A small 1.5 V clock motor turns this hand once a minute without stopping, so weight and imbalance both cost it torque.

The hand is fixed to a bought hub. The hub's seat is 3.2 mm across and 0.5 mm long, with a 7 mm cap on top; below, a lip is spread out to 4.2 mm to hold the hand.

The hand points at marks that lie between 33.5 and 39 mm from the axis. Measured from its underside, a nut 7 mm across ends 1.4 mm below, and the glass is 8.8 mm above. Nothing else comes near within a radius of 70 mm.

It should stand out from two black hands beneath it. Dry indoor air behind glass. The number needed is 2,000 a year.

The hub's seat takes 0.5 mm of sheet, and aluminium 5052-H32 keeps the hand to about 0.3 g. It is a flat outline with one round hole, so a laser cuts it without a die. Red paint sets it off from the black hands.

The pointer reaches 38 mm, over the marks, and narrows from 2.8 to 0.8 mm, which keeps weight away from the tip. Behind the axis a fan 17 mm long widens to 11.6 mm. Its moment roughly balances the pointer's, so the motor does not have to lift the hand on one side of each turn.

The hole is 3.35 mm, an easy fit on the 3.2 mm seat, and the spread lip still laps it. Round it a boss of 8.5 mm leaves about 2.6 mm of metal to withstand the staking, and shows as a narrow border round the 7 mm cap.

The part in FreeCAD (millimetres):

```python
"""Seconds hand."""

import FreeCAD as App
import Part
from FreeCAD import Vector

hand_t = 0.5
seconds_reach, seconds_root, seconds_tip, seconds_boss = 38, 2.8, 0.8, 8.5
fan_l, fan_neck, fan_w, fan_crown, fan_hollow = 17, 3.2, 11.6, 0.8, 0.5
hub_seat = 3.2
hub_play = 0.15

neck_r = Vector(fan_neck / 2, -seconds_boss / 3, 0)
neck_l = Vector(-fan_neck / 2, -seconds_boss / 3, 0)
corner_r = Vector(fan_w / 2, -fan_l, 0)
corner_l = Vector(-fan_w / 2, -fan_l, 0)

chord = corner_r - neck_r
inward = Vector(chord.y, -chord.x, 0).normalize()
hollow_r = (neck_r + corner_r) * 0.5 + inward * fan_hollow
hollow_l = Vector(-hollow_r.x, hollow_r.y, 0)

fan_wire = Part.Wire([
    Part.Arc(neck_r, hollow_r, corner_r).toShape(),
    Part.Arc(corner_r, Vector(0, -fan_l - fan_crown, 0), corner_l).toShape(),
    Part.Arc(corner_l, hollow_l, neck_l).toShape(),
    Part.LineSegment(neck_l, neck_r).toShape(),
])
fan = Part.Face(fan_wire).extrude(Vector(0, 0, hand_t))
fan_corners = [
    e for e in fan.Edges
    if isinstance(e.Curve, Part.Line) and abs(e.CenterOfMass.y + fan_l) < 1e-4
]
fan = fan.makeFillet(fan_crown, fan_corners)

pointer = Part.Face(Part.makePolygon([
    Vector(-seconds_root / 2, 0, 0),
    Vector(seconds_root / 2, 0, 0),
    Vector(seconds_tip / 2, seconds_reach, 0),
    Vector(-seconds_tip / 2, seconds_reach, 0),
    Vector(-seconds_root / 2, 0, 0),
])).extrude(Vector(0, 0, hand_t))

boss = Part.makeCylinder(seconds_boss / 2, hand_t)
bore = Part.makeCylinder((hub_seat + hub_play) / 2, hand_t)

hand = fan.multiFuse([pointer, boss]).cut(bore).removeSplitter()

result = hand
Part.show(result)
```
